We need 12,000 a year of a ball track for a linear slider, to sit in a groove 5 mm wide and 2.1 mm deep along a 520 mm aluminium base. Balls of 2.5 mm run on it with their centres 2.8 mm above the groove's floor, each pressing with about 27 N at 45° to either side under the rated load, and a 0.4 mm retaining wire runs along the row with its far side 1.75 mm below the ball centres. The carriage is pushed on from one end with its balls already in place, and the slider travels in vans between -20 and 50 °C.

Point contact at 27 N a ball needs hardened steel, so this is 100Cr6 flat bar, drawn, milled, hardened and ground. It is 5 x 2.4 mm, which leaves its face 0.3 mm proud of the groove. The track is a Gothic arch of 1.35 mm radius that touches each ball at 45° on both flanks. A 1 mm relief down its middle goes 1.9 mm below the ball centres, so the wire has 0.15 mm under it and grease has a place.

Against aluminium, 40 °C of cooling shifts the ends by about 0.24 mm in all, which a long glue line would have to bear. I bevel both front edges by 0.7 mm instead: 0.4 mm of that lies below the groove's edge, and the base's metal is rolled over it. At 519 mm the rail has 1 mm of room. At both ends the track falls 0.3 mm over 2.5 mm, so balls run into their load gradually.

The part in FreeCAD (millimetres):

```python
"""Base rail along x, its track facing +z. The balls' centres lie on the x axis, so the groove's floor is at z = -2.8."""

import math
import FreeCAD as App
import Part
from FreeCAD import Vector

BASE_L = 520
BALL_D = 2.5
RAIL_T, RAIL_W, RAIL_GAP = 2.4, 5, 0.8  # a push fit in their grooves
ARCH_R, CONTACT_ANGLE = 1.35, 45  # Gothic arch without play; the balls' gauge is picked for 2 to 4 um of preload
ENTRY_L, ENTRY_DEPTH = 2.5, 0.3  # each track falls away at its ends, so that the balls run into their load
RAIL_BEVEL = 0.7
RELIEF_W, RELIEF_DEPTH = 1, 1.9  # groove for grease and the retainer, from the ball's centre
ARCH_SHIFT = (ARCH_R - BALL_D / 2) * math.sin(math.radians(CONTACT_ANGLE))
BASE_RAIL_L = BASE_L - 1  # room for the base to shrink in the cold
length = BASE_RAIL_L
bevel = RAIL_BEVEL


def arch_y(z):
    """Half the width of the Gothic arch at height z."""
    return math.sqrt(ARCH_R**2 - (z - ARCH_SHIFT) ** 2) - ARCH_SHIFT


# The track's section, up to the balls' centres
x = -length
y = RELIEF_W / 2
z = ARCH_SHIFT - math.sqrt(ARCH_R**2 - (y + ARCH_SHIFT) ** 2)  # where the arch meets the relief
right = Part.Arc(Vector(x, y, z), Vector(x, arch_y(z / 2), z / 2), Vector(x, arch_y(0), 0))
left = Part.Arc(Vector(x, -arch_y(0), 0), Vector(x, -arch_y(z / 2), z / 2), Vector(x, -y, z))
relief = Part.makePolygon([
    Vector(x, -y, z),
    Vector(x, -y, -RELIEF_DEPTH),
    Vector(x, y, -RELIEF_DEPTH),
    Vector(x, y, z),
])
top = Part.LineSegment(Vector(x, arch_y(0), 0), Vector(x, -arch_y(0), 0))
track = Part.Face(Part.Wire([right.toShape(), top.toShape(), left.toShape()] + relief.Edges))

z_top = -RAIL_GAP / 2
z_bottom = z_top - RAIL_T
section = Part.makePolygon([
    Vector(-length / 2, -RAIL_W / 2, z_bottom),
    Vector(-length / 2, RAIL_W / 2, z_bottom),
    Vector(-length / 2, RAIL_W / 2, z_top - bevel),
    Vector(-length / 2, RAIL_W / 2 - bevel, z_top),
    Vector(-length / 2, -RAIL_W / 2 + bevel, z_top),
    Vector(-length / 2, -RAIL_W / 2, z_top - bevel),
    Vector(-length / 2, -RAIL_W / 2, z_bottom),
])
bar = Part.Face(section).extrude(Vector(length, 0, 0))
bar = bar.cut(track.extrude(Vector(2 * length, 0, 0)))
for way in (-1, 1):
    axis = Vector(-way * ENTRY_L, 0, ENTRY_DEPTH).normalize()
    start = Vector(way * length / 2, 0, -ENTRY_DEPTH) - axis * (2 * ENTRY_L)
    bar = bar.cut(Part.makeCylinder(BALL_D / 2, 4 * ENTRY_L, start, axis))

result = bar
Part.show(result)
```
